On a pool robot's left flank, a side jet of up to 15 m³/h leaves an inner duct and must pass the outer shell without leaking between the two. Measure outward from the robot's mid-plane, y forward from the front axle and z up from the ground.

The duct ends 147.5 out. Its 2.6 walls leave an opening from y −105 to −68 and z 169 to 199, stepped at the lower front: below z 176 it reaches forward only to y −80. The shell, 3 mm thick and curved, has a five-sided window from y −122 to −54 and z 167 to 223. Two ribs on the duct have catch faces 132 out: one behind it at y −110.8, centred on z 189, and one above it at z 204.2, centred on y −88.4. A screw head lies in the shell at y −95, z 159.

The jet pushes outward with about 5 N. Fingers should stay out, and the part must fit from outside without tools. Sun and chlorine; 100,000 yearly.

One moulding bridges duct and shell: a funnel that starts at the duct's mouth and widens to the window, with a bezel that lies on the shell and hides the joint. It sees full sun, so it is ASA.

Screws would show and cost time. Two tongues reach inward and snap behind the duct's ribs with 0.8 barbs. A tongue alone could lift off its rib, so a lug inside the duct faces each one and holds the wall between them.

Louvres at 8 pitch and 1.4 to 1.7 thick at their outer edge leave gaps of roughly 6 to 7, too narrow for most fingers, and lean about 11° from upright. Funnel, louvres and tongues are drawn along the jet. Only the barbs need side cores, two small ones between tongue and funnel: the one behind slides out downward, the one above rearward. Slots in the funnel's wall would let the mould reach the barbs without them, but would open 26 mm² to the hull, 2.5% of the duct's opening. The bezel is relieved over the neighbouring screw head, and its foot is cut flat for the gate.

The funnel's sloping front side leaves a corner of the duct, 7 wide and 9 high, uncovered: 30 mm² or 3% of the opening. The funnel can't fill it, because at z 176 the shell's window ends 5 short of the duct's corner, and the part must pass through that window. So the duct's designer is asked for a three-cornered web in the corner, flush with the duct's end, 2 thick, 8 wide and 11 high from z 176; the funnel's end then overlaps it by 1. The duct is split at z 176, and the web must stand on the lower half: on the upper one it would be an undercut. Until the duct has it, the joint leaks there.

The model, in CadQuery:

```python
"""Left outlet."""

import math
import cadquery as cq

DRAFT = 1.0
FINE_DRAFT = 0.6  # ribs, bores and teeth
HEM = [(0, -309, 179), (61, -308, 178), (118, -301, 174), (156, -277, 166), (171, -226, 148), (177, -175, 132), (180, -130, 120), (180.5, -96, 121),
       (177.5, -73, 147), (170, -44, 185), (153, -18, 215), (122, 2, 239), (69, 18, 254), (0, 24, 259)]
CREASE = [(0, -307, 195), (61, -306, 194), (116.5, -299, 190), (153.5, -274.5, 182), (169, -225, 165), (175, -175, 149), (177.7, -133, 137), (178.2, -104, 137),
          (176, -84, 155), (168.8, -52, 191), (150, -24, 220), (119, -1, 246), (67, 16, 262), (0, 22, 267)]
WAIST = [(0, -294, 217), (59, -293.3, 216), (110, -286, 213), (145, -264, 207), (162, -222, 196), (168.8, -175, 186), (171.5, -134, 179), (171.7, -110, 180),
         (169.8, -90, 193), (161.5, -63, 217), (140.5, -40, 238), (110, -20, 256), (62, -6, 269), (0, -1, 274)]
SEAM = [(0, -291, 237.9), (58, -290.3, 237.9), (107, -282.7, 237), (141, -261, 234.5), (159, -221, 229.9), (164.5, -175, 224.6), (165.5, -135, 220),
        (165, -115, 220), (161, -96, 229), (150, -73, 240), (130, -55, 251), (100, -39, 261), (57, -28, 270), (0, -24, 274)]
LEDGE = [(0, -266, 236), (52, -266, 236), (98, -264, 235), (128, -252, 232), (142, -218, 227.5), (146, -175, 222.5), (148, -136, 218.5), (151, -114, 218.5),
         (152, -99, 228), (143, -79, 239), (124.5, -62, 250), (96, -46, 260), (54.5, -35.5, 269), (0, -32, 273)]
LIP = [(0, -265, 227), (52, -265, 227), (97.7, -263, 226), (127.2, -251.3, 223), (141, -217.8, 218.5), (145, -175, 214), (147, -136, 211), (150, -114.3, 211),
       (150.8, -99.6, 221), (142, -80, 232), (123.7, -63, 243), (95.5, -47, 253), (54.2, -36.5, 261), (0, -33, 265)]
STATIONS = [0, 6, 11, 15.5, 20, 25, 29.5, 32.5, 35.5, 39.5, 43.5, 48, 53.5, 60]  # spacing of those points along the rings
OUTLET = [(-127, 212, 12), (-64, 228, 10), (-49, 200, 10), (-94, 143, 11), (-119, 162, 30)]  # corners (y, z, radius)
OUTLET_WINDOW = [(-122, 209, 8), (-66, 223, 6), (-54, 200, 6), (-80, 167, 4), (-115, 167, 5)]  # in the surround
OUTLET_MOUTH = [(-107, 201, 4), (-70, 201, 3), (-62, 193, 3), (-81, 167.6, 3), (-107, 167.6, 4)]  # on the manifold
OUTLET_CATCH, OUTLET_TONGUES = 132, [((-110.8, 189), 90, 5), ((-88.4, 204.2), 0, 2.2)]  # where the barbs catch; each tongue's place, turn and half width
OUTLET_LUGS, OUTLET_FOOT = (7, 5.3), 147.7  # from each tongue to the lug that faces it inside the duct; the bezel's lowest edge
SURROUND_SCREW = (-95, 159)
SURROUND_SEAT = 175.3
DUCT_END = 147.5
SIDE = cq.Location(cq.Plane.named("YZ"))  # outlines in (y, z), heights along x


def lean(height, draft=DRAFT):
    return abs(height) * math.tan(math.radians(draft))


def outline(corners, z=0, inset=0):
    """A closed wire through the corners (x, y, radius) of a convex outline, moved inward by inset."""
    points = [cq.Vector(c[0], c[1], z) for c in corners]
    turn = math.copysign(1, sum(a.cross(b).z for a, b in zip(points, points[1:] + points[:1])))
    bends = []
    for k, (corner, p) in enumerate(zip(corners, points)):
        a, b = (p - points[k - 1]).normalized(), (points[(k + 1) % len(points)] - p).normalized()
        p = p + cq.Vector(-a.y - b.y, a.x + b.x, 0) * (turn * inset / (1 + a.dot(b)))
        r = corner[2] - inset if len(corner) > 2 else 0
        half = math.acos(a.dot(b)) / 2
        bends.append((p - a * (r * math.tan(half)), p + (b - a).normalized() * (r * (1 / math.cos(half) - 1)), p + b * (r * math.tan(half)), r))
    edges = []
    for (start, middle, end, r), following in zip(bends, bends[1:] + bends[:1]):
        if r:
            edges.append(cq.Edge.makeThreePointArc(start, middle, end))
        if (following[0] - end).Length > 1e-6:
            edges.append(cq.Edge.makeLine(end, following[0]))
    return cq.Wire.assembleEdges(edges)


def drafted(corners, z0, z1, draft=DRAFT, inset=0):
    """An outline at z0, drawn to z1 and narrowing on the way (widening, if the draft is negative)."""
    return cq.Solid.makeLoft([outline(corners, z0, inset), outline(corners, z1, inset + lean(z1 - z0, draft))], True)


def rib(a, b, z0, z1, tip=1.4):
    """A rib from a to b, rooted at z0."""
    n = cq.Vector(a[1] - b[1], b[0] - a[0], 0).normalized() * (tip / 2 + lean(z1 - z0, FINE_DRAFT))
    return drafted([(a[0] + n.x, a[1] + n.y), (a[0] - n.x, a[1] - n.y), (b[0] - n.x, b[1] - n.y), (b[0] + n.x, b[1] + n.y)], z0, z1, FINE_DRAFT)


def both(*shapes):
    """Features of the right side, and their images on the left."""
    return [*shapes, *(s.mirror("YZ") for s in shapes)]


def half_ring(ring):
    """A smooth curve that leaves and meets the middle plane squarely."""
    points = [cq.Vector(*p) for p in ring]
    ways = [cq.Vector(points[1].x / (STATIONS[1] - STATIONS[0]), 0, 0), cq.Vector(-points[-2].x / (STATIONS[-1] - STATIONS[-2]), 0, 0)]
    return cq.Edge.makeSpline(points, tangents=ways, parameters=STATIONS, scale=False)


def skinned(strips, caps):
    """The solid closed by symmetric faces through strips of half rings, each lofted smooth; caps are flat rings."""
    faces = []
    for strip in strips:
        curves = [half_ring(r) for r in strip]
        if len(curves) == 2:
            faces += both(cq.Face.makeRuledSurface(*curves))
        else:
            faces += both(*cq.Solid.makeLoft([cq.Wire.assembleEdges([c]) for c in curves]).Faces())
    faces += [cq.Face.makeFromWires(cq.Wire.assembleEdges(both(half_ring(r)))) for r in caps]
    return cq.Solid.makeSolid(cq.Shell.makeShell(faces)).fix()


def spread(ring, factor, z):
    """A ring scaled about the cleaner's middle, and laid flat at z."""
    return [(p[0] * factor, -140 + (p[1] + 140) * factor, z) for p in ring]


# All that lies under the surround's face
foot, crown = spread(HEM, 1.05, 0), spread(LIP, 0.1, 225)
surround = skinned([[foot, HEM], [HEM, CREASE], [CREASE, WAIST, SEAM], [SEAM, LEDGE], [LEDGE, LIP], [LIP, crown]], [foot, crown])


def flank(out):
    """The surround as a solid, moved out to the right."""
    return surround.moved(cq.Location((out, 0, 0)))


def funnel(inset):
    return cq.Solid.makeLoft([outline(OUTLET_MOUTH, DUCT_END - 0.1 * (inset > 0), inset), outline(OUTLET_WINDOW, 160, inset + 0.5),
                              outline(OUTLET_WINDOW, 186, inset + 0.2)], True).moved(SIDE)


def tongue_frames():
    """For each snap tongue of the right outlet: its frame, with y away from the manifold, and half its width."""
    return [(SIDE * cq.Location((*place, 0)) * cq.Location((0, 0, 0), (0, 0, 1), turn), half) for place, turn, half in OUTLET_TONGUES]


louvres = [rib((y + 4, 140), (y - 14, 232), DUCT_END - 1, 186, 1.2).moved(SIDE) for y in range(-108, -44, 8)]

# The bezel, which lies on the surround
outlet = cq.Workplane(obj=drafted(OUTLET, 153, 190, 1.5, -0.4).moved(SIDE)).intersect(flank(3.6)).cut(flank(0.12))

# The funnel to the manifold
outlet = outlet.union(cq.Workplane(obj=funnel(0)).intersect(flank(1)))

# Two tongues, which snap behind ribs on the manifold; side cores form their barbs, so that the funnel's wall stays closed
tongue = [(0, 158), (0, OUTLET_CATCH), (-0.8, OUTLET_CATCH), (-0.8, OUTLET_CATCH - 1), (0.8, OUTLET_CATCH - 5), (2, OUTLET_CATCH - 5), (2.6, 158)]
for frame, half in tongue_frames():
    width = drafted([(-half, -2), (half, -2), (half, 4), (-half, 4)], OUTLET_CATCH - 5, 158, -FINE_DRAFT, 0.1)
    snap = cq.Workplane("YZ").polyline(tongue).close().extrude(20, both=True).intersect(width)
    outlet = outlet.union(cq.Workplane(obj=snap.val().moved(frame)))

# Its passage, between the louvres
outlet = outlet.cut(cq.Workplane(obj=funnel(2).cut(*louvres)))
outlet = outlet.cut(cq.Workplane(obj=drafted(OUTLET, 150, 190, -FINE_DRAFT, 5).moved(SIDE).cut(flank(1.6)).cut(*louvres)))

# A lug inside the duct keeps each tongue on its rib
lug = [(1.6, DUCT_END), (0, DUCT_END), (0, DUCT_END - 3), (-1, DUCT_END - 4), (-1.7, DUCT_END - 4), (-1.8, DUCT_END + 1.2), (1.6, DUCT_END + 1.2)]
for (frame, _), reach in zip(tongue_frames(), OUTLET_LUGS):
    keeper = cq.Workplane("YZ").polyline(lug).close().extrude(2.6, both=True)
    outlet = outlet.union(cq.Workplane(obj=keeper.val().moved(frame * cq.Location((0, -reach, 0)))))

# Room for the surround's screw, and a flat for the gate
outlet = outlet.cut(cq.Workplane("YZ", origin=(170, *SURROUND_SCREW)).circle(8 / 2).extrude(SURROUND_SEAT + 0.2 - 170))
outlet = outlet.cut(cq.Workplane(origin=(160, -110, 140)).box(30, 30, OUTLET_FOOT - 140, centered=False))

result = outlet.mirror("YZ")
```
